The hollow rod of an electric cylinder carries 900 N either way between a piston and a tool, over a 200 mm stroke. It slides in a 40 mm polymer-lined bush and through two rubber lips of about 39.5 mm, which are pushed over its front end at assembly; dust and splashes reach it. From that front end, a plug fills the first 24 mm, with a head of 36.5 mm, 9 mm long, and an M36 × 1.5 thread behind it. The piston's shoulder lies at 325 mm, with an M36 × 1.5 spigot reaching 14 mm forward. Inside, a 33.4 mm guard bush on the drive screw's tip runs between 88 and 304 mm. The yearly number is 500.

Splashes and rubbing lips ask for stainless steel with a fine surface. I start from 304 tube of pipe size 42.4, bought with its bore honed to 34 mm, so the long bore needs no work here. The outside is turned, ground to 39.95 mm and polished.

Both ends are threaded M36 × 1.5 inside. Round the plug's head the wall is down to 1.7 mm, and at the tapered front end 90 mm² of section are left. Even if all 900 N passed through that end, it would see only 10 MPa. The relief at the inner end of the rear thread begins at 307 mm, 3 mm beyond the guard bush's last position, so the bush always runs on honed bore.

At the front a 15 degree taper, 2.5 mm long, brings the end down to 38.6 mm. That is smaller than the lips, so they slide on without being cut.

CAD program (FreeCAD, mm):

```python
"""Rod."""

import math

import FreeCAD as App
import Part
from FreeCAD import Vector

STROKE = 200
OVERTRAVEL = 2
RING_T = 8
ADAPTER_T = 12
NOSE_L = 58
ADAPTER_SPIGOT = 4
ROD_SIZE = 40
ROD_OUT = 38
ROD_D = ROD_SIZE - 0.05
ROD_LEAD_IN, ROD_LEAD_ANGLE = 2.5, 15  # for the lips of wiper and seal, at the rod's front end
ROD_BORE = 34
ROD_M = 36
ROD_RELIEF_W = 3
ROD_RELIEF_IN = 36.4
ROD_THREAD_REAR = 15
PLUG_D, PLUG_HEAD, PLUG_L = 36.5, 9, 24
BUMPER_T = 3
X_NOSE = -NOSE_L
X_ROD = X_NOSE - ROD_OUT
X_FRAME = RING_T + ADAPTER_T
X_PISTON = X_FRAME + ADAPTER_SPIGOT + OVERTRAVEL + STROKE + BUMPER_T
ROD_L = X_PISTON - X_ROD


def chamfered(outside, inside):
    """Both sides of a round piece as (diameter, z) points, with their chamfers cut."""
    loop = outside + inside[::-1]

    def broken(k):
        d, z, *size = loop[k]
        if not size:
            return [(d, z)]
        ways = [((n[0] - d) / 2, n[1] - z) for n in (loop[k - 1], loop[(k + 1) % len(loop)])]
        return [(d + 2 * size[0] * r / math.hypot(r, h), z + size[0] * h / math.hypot(r, h)) for r, h in ways]

    return ([p for k in range(len(outside)) for p in broken(k)], [p for k in range(len(outside), len(loop)) for p in broken(k)][::-1])


def lead_in(length, angle):
    """How much a lead-in of this length takes off one side."""
    return length * math.tan(math.radians(angle))


def half_section(outside, inside):
    outer, inner = chamfered(outside, inside)
    points = [Vector(d / 2, 0, z) for d, z in outer + inner[::-1]]
    return Part.Face(Part.makePolygon(points + points[:1]))


ROD_THREAD_FRONT = PLUG_L + 1
ROD_OUTSIDE = [(ROD_D - 2 * lead_in(ROD_LEAD_IN, ROD_LEAD_ANGLE), 0), (ROD_D, ROD_LEAD_IN), (ROD_D, ROD_L, 0.3)]
ROD_INSIDE = [(PLUG_D, 0, 0.3), (PLUG_D, PLUG_HEAD), (ROD_M, PLUG_HEAD), (ROD_M, ROD_THREAD_FRONT), (ROD_BORE, ROD_THREAD_FRONT),
              (ROD_BORE, ROD_L - ROD_THREAD_REAR), (ROD_M, ROD_L - ROD_THREAD_REAR), (ROD_M, ROD_L, 0.3)]
ROD_RELIEFS = (ROD_THREAD_FRONT, ROD_L - ROD_THREAD_REAR - ROD_RELIEF_W)

rod = half_section(ROD_OUTSIDE, ROD_INSIDE).revolve(Vector(0, 0, 0), Vector(0, 0, 1), 360)
for start in ROD_RELIEFS:
    rod = rod.cut(Part.makeCylinder(ROD_RELIEF_IN / 2, ROD_RELIEF_W, Vector(0, 0, start)))

result = rod
Part.show(result)
```
